Feed leaves the mixer through an opening in its round bottom, and this gate shuts it, sliding round the trough by hand. Angles are from the bottom, about the shaft. The trough's outside has a radius of 170 mm and the opening spans -14° to +14° over 140 mm of length. A tray at 176 mm radius carries the gate between side strips 172 mm apart. An M8 knob screw passes through a slot in the tray, stands at 29° when shut and travels 33°; tightened, it must clamp the gate to the tray anywhere. The knob's screw reaches 5.4 mm past the tray. Dry meal, about 14 N of feed weight over the opening; 300 a year.

The channel is 6 mm deep, so I make the gate 5 mm thick and leave 1 mm for paint, meal and rolling error. Thickness also pays at the knob: an M8 thread tapped straight into the plate gets four turns, with no nut, for which the gap under the trough has no room. The width is 170 mm, 1 mm clear of each strip and 15 mm past the opening on both sides.

The tip has to do two things. Shut, it must cover the opening's edge; after 33° of travel it must have cleared the other edge. Placing it at -19° gives 5° of overlap, 15 mm, and brings it to exactly +14° when open. The tail ends at 35°, 6° beyond the knob's hole.

It is mild steel, laser-cut, rolled to 171 mm inside, tapped at 29° and painted. At 1.1 kg it moves easily by hand.

The part in OpenSCAD (millimetres):

```openscad
// Gate. The shaft's axis is z, and +x points down to the trough's bottom, where the angles start.

$fn = 96;

TROUGH_R = 168;
SHELL_T = 2;
SHELL_R = TROUGH_R + SHELL_T;
GATE_T = 5;
GATE_W = 170;
GATE_ARC = [-19, 35];
GATE_PLAY = 1;
GATE_KNOB = 29;
SPACER_T = GATE_T + GATE_PLAY;
TRAY_R = SHELL_R + SPACER_T;

// Plate rolled about z, from one angle to the other.
module rolled(radius, t, width, arc) {
    rotate([0, 0, arc[0]])
        rotate_extrude(angle = arc[1] - arc[0], $fn = 720)
            translate([radius + t / 2, 0])
                square([t, width], center = true);
}

module knob_hole() {
    rotate([0, 0, GATE_KNOB])
        translate([TRAY_R, 0, 0])
            rotate([0, 90, 0])
                cylinder(d = 8, h = 60, center = true); // M8
}

module gate() {
    difference() {
        rolled(TRAY_R - GATE_T, GATE_T, GATE_W, GATE_ARC);
        knob_hole();
    }
}

gate();
```
